- Carries one fixed castor in a corner of a table's welded steel base.
- The corner is a pocket between two parallel tubes with 88 mm between their faces, closed on one side by a rail at right angles. All three are 50 mm high, with their tops 85 mm above the floor and edges rounded by up to 6 mm.
- The castor's centre is midway between the parallel tubes and 40 mm from the rail's face. Its mounting face is 75 mm above the floor.
- The castor has a 66 x 62 mm plate with holes for M6 screws, 50 mm apart along the rail and 46 mm across.
- Nothing, screw heads included, may stand above the tubes.
- Load: 370 N, half of the empty table on one wheel at a threshold. The table never rolls loaded.
- 6,000 a year, for damp rooms.

A flat plate that fills the pocket can be welded along three edges and needs no bends. I make it 88 mm long to touch both tubes, and 80 mm wide so that the castor sits at its centre. The plate is then symmetrical and fits with either face up.

It is laser-cut from 4 mm S235. If the weld to the rail carried everything, the stress would be 370 x 40 / 235 mm³ = 63 MPa, and the other two edges reduce that.

With its underside at 75 mm, its upper face is at 79 mm. That keeps its edges on the flat sides of the tubes, below their rounded edges, and leaves 6 mm for low screw heads. Four 6.6 mm holes match the castor. The corners have a 3 mm radius, and the plate is powder coated with the base.

CAD program (CadQuery, mm):

```python
"""Wheel plate. Origin at the castor's centre on the plate's underside, 75 mm above the floor; x runs along the rail."""

import cadquery as cq

TUBE_W = 30
BASE_L = 1030
CROSS_X = 382
CASTOR_HOLES = (50, 46)
WHEEL_PLATE_W, WHEEL_PLATE_R, PLATE_T = 80, 3, 4
BOLT_HOLE = 6.6
END_X = (BASE_L - TUBE_W) / 2
WHEEL_PLATE_L = END_X - CROSS_X - TUBE_W

result = (
    cq.Workplane("XY")
    .box(WHEEL_PLATE_L, WHEEL_PLATE_W, PLATE_T, centered=(True, True, False))
    .edges("|Z")
    .fillet(WHEEL_PLATE_R)
    .faces(">Z")
    .workplane(origin=(0, 0, PLATE_T))
    .rarray(*CASTOR_HOLES, 2, 2)
    .hole(BOLT_HOLE)
)
```
